Please design the larger wheel of the 3:1 spur pair between servo motor and worm shaft in a rotary table. We need 20 a year.

The pinion has 24 teeth of module 3, pressure angle 20°, and its axis is 144 mm away. Measured from the shoulder of the worm shaft, its teeth reach from 26 to 66 mm. The shaft's seat is 40 mm in diameter with a 12 x 8 mm key; the shoulder is 55 mm across, and a locknut 52 mm across clamps the hub from the other side at 55 mm.

When the worm's play is reset, shaft and gear move up to 10 mm away from the shoulder's side, and the teeth must stay in full mesh. The motor peaks at 110 N m and starts and stops often, so inertia counts. The gear turns at up to 667 rpm in an oil bath, in a room that leaves 115 mm above and below its axis.

Three times 24 teeth makes 72, with a pitch diameter of 216 mm. The tips reach 222 mm, which leaves 4 mm to the room above and below.

The rim is 28 mm wide and sits at the locknut's end of the 55 mm hub, from 27 to 55 mm. After 10 mm of travel it lies from 37 to 65 mm, still within the pinion's teeth. The hub fills the space between shoulder and nut, so the nut clamps it without a spacer.

At the motor's peak the tooth force is 110 / 0.036 = 3,060 N. Over 28 mm of face and module 3 that is 36 N/mm², before the factor for tooth shape.

I hob the teeth in 31CrMoV9 and nitride them. Nitriding distorts little, so the flanks need no grinding afterwards; only the bore is ground.

Six 40 mm holes cut inertia and take out 1.7 kg (6 x 1,257 mm² x 28 mm). They leave 18 mm of metal under the tooth roots and as much round the hub.

CAD program (FreeCAD, mm):

```python
"""Gear."""

import FreeCAD as App
import Part
from FreeCAD import Vector
from math import acos, cos, degrees, pi, radians, sin, tan

KEY = {40: (12, 8, 5, 3.3)}  # DIN 6885 by shaft: width, height, depth in shaft and in hub
UP = Vector(0, 0, 1)
SHARP = (0, 0)
BREAK = (0.5, 0.5)
EDGE = (1, 1)
PRESSURE_ANGLE = 20
SHAFT_END_D = 40
SPUR_MODULE = 3
GEAR_TEETH = 72
SPUR_BACKLASH = 0.08
GEAR_W = 28
GEAR_L = 55
GEAR_HUB_D = 56
GEAR_HOLES, GEAR_HOLE_D = (66, 6, 30), 40  # they lessen its inertia


def polar(r, angle, z=0):
    return Vector(r * cos(radians(angle)), r * sin(radians(angle)), z)


def circle(pattern, z=0):
    """The points of a hole circle."""
    r, count, first = pattern
    return [polar(r, first + k * 360 / count, z) for k in range(count)]


def profile(z0, *steps, bore=False):
    """The outline (radius, z) of a shaft or bore from z0 on. Each step: diameter, up to z, and the chamfers at its start and end, if any."""
    points, way = [], 1 if bore else -1
    for d, z1, *edges in steps:
        first, last = edges or (SHARP, SHARP)
        points += [(d / 2 + way * first[0], z0), (d / 2, z0 + first[1]), (d / 2, z1 - last[1]), (d / 2 + way * last[0], z1)]
        z0 = z1
    return list(dict.fromkeys(points))


def turned(outside, inside):
    """Revolves a piece between its outlines."""
    points = [Vector(r, 0, z) for r, z in [*outside, *reversed(inside)]]
    face = Part.Face(Part.makePolygon(points + points[:1]))
    return face.revolve(Vector(0, 0, 0), UP, 360)


def keyway(d, length):
    width, _, _, depth = KEY[d]
    return Part.makeBox(d / 2 + depth, width, length, Vector(0, -width / 2, 0))


def gear_section(module, teeth, backlash, past):
    """The section of an involute spur gear, a tooth on +x; its tips reach so far past the blank."""
    r = module * teeth / 2
    base = r * cos(radians(PRESSURE_ANGLE))
    tip, root = r + module + past, r - 1.25 * module

    def half(q):
        roll = [tan(a) - a for a in (acos(base / r), acos(base / q))]
        return degrees(pi / teeth / 2 - backlash / 2 / r + roll[0] - roll[1])

    edges = []
    for k in range(teeth):
        a, b = k * 360 / teeth, (k + 1) * 360 / teeth
        for arc in (
            [polar(q, a - half(q)) for q in (root, r, tip)],
            [polar(tip, a + side * half(tip)) for side in (-1, 0, 1)],
            [polar(q, a + half(q)) for q in (tip, r, root)],
            [polar(root, c) for c in (a + half(root), (a + b) / 2, b - half(root))],
        ):
            edges.append(Part.Arc(*arc).toShape())
    return Part.Face(Part.Wire(edges))


def gear_faces(teeth, width, length, bore):
    """The blank of a spur gear: hub, then rim."""
    return (profile(0, (GEAR_HUB_D, length - width, BREAK, SHARP), (SPUR_MODULE * (teeth + 2), length, EDGE, EDGE)),
            profile(0, (bore, length, EDGE, EDGE), bore=True))


def spur_gear(teeth, width, length, bore):
    blank = turned(*gear_faces(teeth, width, length, bore))
    blank.rotate(Vector(0, 0, 0), UP, 180 / teeth)  # the seam lies between two teeth
    toothed = gear_section(SPUR_MODULE, teeth, SPUR_BACKLASH, past=0.2).extrude(UP * length)
    return blank.common(toothed).cut(keyway(bore, length))


gear = spur_gear(GEAR_TEETH, GEAR_W, GEAR_L, SHAFT_END_D)
for place in circle(GEAR_HOLES, GEAR_L):
    gear = gear.cut(Part.makeCylinder(GEAR_HOLE_D / 2, GEAR_W, place, -UP))

result = gear
Part.show(result)
```
